A ring magnet on a gripper's piston tells the switches where the jaws are, and this cap keeps it in place. It is clamped between the piston and the rod's shoulder by the rod's M5 stud, which passes through. With the shoulder as datum, the piston's boss ends 4.33 below, 11.8 across. The magnet round it is 12 × 19 × 4, brittle, with its top 0.1 lower than the boss. The rod is 6.96 in diameter, with a 0.2 edge break at the shoulder. The cylinder's bore is 20. At the top of the stroke, air must enter freely from a 2.5 hole in the bore's wall, centred 1.4 below the shoulder. Up to 251 N passes from piston to rod. One per unit, 800 a year.

At the top of the stroke this piece sits right in front of the air inlet, and that gives it its shape. The inlet's lower edge is 2.65 mm below the rod's shoulder. I therefore make the upper 2.7 mm a nose only 12 mm across, so air can spread all round it and push the piston back down.

Below the nose a flange 1.6 mm thick covers the magnet to its full 19 mm. The cap rests on the piston's boss. The magnet keeps 0.1 mm of room, so the clamping force can't crack it.

The 5.2 mm hole clears the M5 stud. The rod's shoulder then bears on about 12.6 mm², where 251 N adds 20 MPa. The yield of 6061 aluminium, about 275 MPa, limits the stud's preload to some 3 kN. Aluminium also leaves the magnet's field undisturbed. The part is turned and drilled from bar.

The part in CadQuery (millimetres):

```python
"""Piston cap. Its underside, on the piston's boss, is z = 0; the rod's shoulder bears on its top, at z = 4.325."""

import cadquery as cq

EDGE = 0.3
JAW_STROKE = 7
ROD_ARM, JAW_ARM = 13, 8  # at 6 bar, less 18 N of seal drag and 28% in pins and guides: 99 N a jaw opening, 86 N closing
ROD_STROKE = JAW_STROKE * ROD_ARM / JAW_ARM
CYLINDER_FLOOR = 3.5
Z_COLLAR = 36.5
NOSE_D = 12
NOSE_H = 2.7
PISTON_H = 16.3
END_GAP = 0.5  # the piston turns with the head, so it touches neither end of its cylinder
RING_MAGNET = (12, 19, 4)
Z_PISTON, Z_ROD = CYLINDER_FLOOR + END_GAP, Z_COLLAR - END_GAP - ROD_STROKE
PISTON_CAP_H = Z_ROD - Z_PISTON - PISTON_H
PISTON_CAP_HOLE = 5.2
PISTON_CAP_PROFILE = [(RING_MAGNET[1] / 2 - EDGE, 0), (RING_MAGNET[1] / 2, EDGE), (RING_MAGNET[1] / 2, PISTON_CAP_H - NOSE_H),
                      (NOSE_D / 2, PISTON_CAP_H - NOSE_H), (NOSE_D / 2, PISTON_CAP_H - EDGE), (NOSE_D / 2 - EDGE, PISTON_CAP_H)]

cap = (
    cq.Workplane("XZ")
    .polyline([(0, 0), *PISTON_CAP_PROFILE, (0, PISTON_CAP_H)])
    .close()
    .revolve(360, (0, 0, 0), (0, 1, 0))
    .faces(">Z")
    .workplane(origin=(0, 0, PISTON_CAP_H))
    .hole(PISTON_CAP_HOLE)
)

result = cap
```
